In each pole of our circuit breaker, the arc runs from the contacts down into a stack of steel splitter plates, between two ceramic shields 1.2 mm thick. We want a magnetic part behind each shield that draws the arc along. It must not offer the arc a path of its own to the contacts or the splitter plates.

Take the shield's lower rear corner as zero. Its outline runs through (0, 0), (25.1, 0), (25.1, 22.9), (17.8, 22.9) and (0, 6.8) mm. The fixed contact's tip is near (22, 10.5), on the far side of the ceramic, and the splitter plates begin 0.5 mm below the lower edge. Plastic posts stand in round 2.8 mm notches at (24.7, 0.1) and (8.3, 14.7).

Behind the shield, the case has a pocket whose walls stand 3.3 mm inside the shield's edges. A rib in it leaves 1.0 mm behind the shield. The arc lasts some milliseconds. Both sides of both poles need one, so 2,000,000 a year.

An arc is drawn towards iron, so a plain flat plate behind the ceramic does the job. I blank it from DC01 sheet, 0.8 mm thick, and zinc plate it. In the 1.0 mm behind the shield that leaves 0.2 mm for the cement that fixes it to the shield.

The outline is the shield's own, drawn in by 4 mm on every side. That makes a five-sided plate, 17.1 mm by 14.9 mm, with 0.7 mm to spare to the pocket's walls. It covers the arc's way from beside the contact tip towards the splitter plates, yet no edge of it comes near an edge of the ceramic. The lower edge ends 4.5 mm short of the splitter plates, and the nearest post notch is 2.9 mm away. If the steel reached the shield's edges, the arc could step round the ceramic on to it.

The corners are rounded 0.6 mm. As the plate is flat on both faces, one blank serves both sides of the pole.

The model, in build123d:

```python
"""Arc guide. Cemented to the back of the shield, well inside its edges: it draws the arc, and bridges neither contacts nor chute.
X and Y are the pole's own: the shield's lower rear corner lies at (2.7, 37.5)."""

from build123d import *

guide_t = 0.8
guide_margin = 4


def outline(*points, r=0):
    with BuildSketch() as s:
        Polygon(*points, align=None)
        if r:
            fillet(s.vertices(), r)
    return s.sketch


def arc_side(inset=0):
    """The side of the arc's way from the open contacts to the chute"""
    with BuildSketch() as s:
        add(outline((2.7, 37.5), (27.8, 37.5), (27.8, 60.4), (20.5, 60.4), (2.7, 44.3)))
        if inset:
            offset(amount=-inset, kind=Kind.INTERSECTION)
        fillet(s.vertices(), 0.6)
    return s.sketch


with BuildPart() as p:
    extrude(arc_side(guide_margin), guide_t)

result = p.part
```
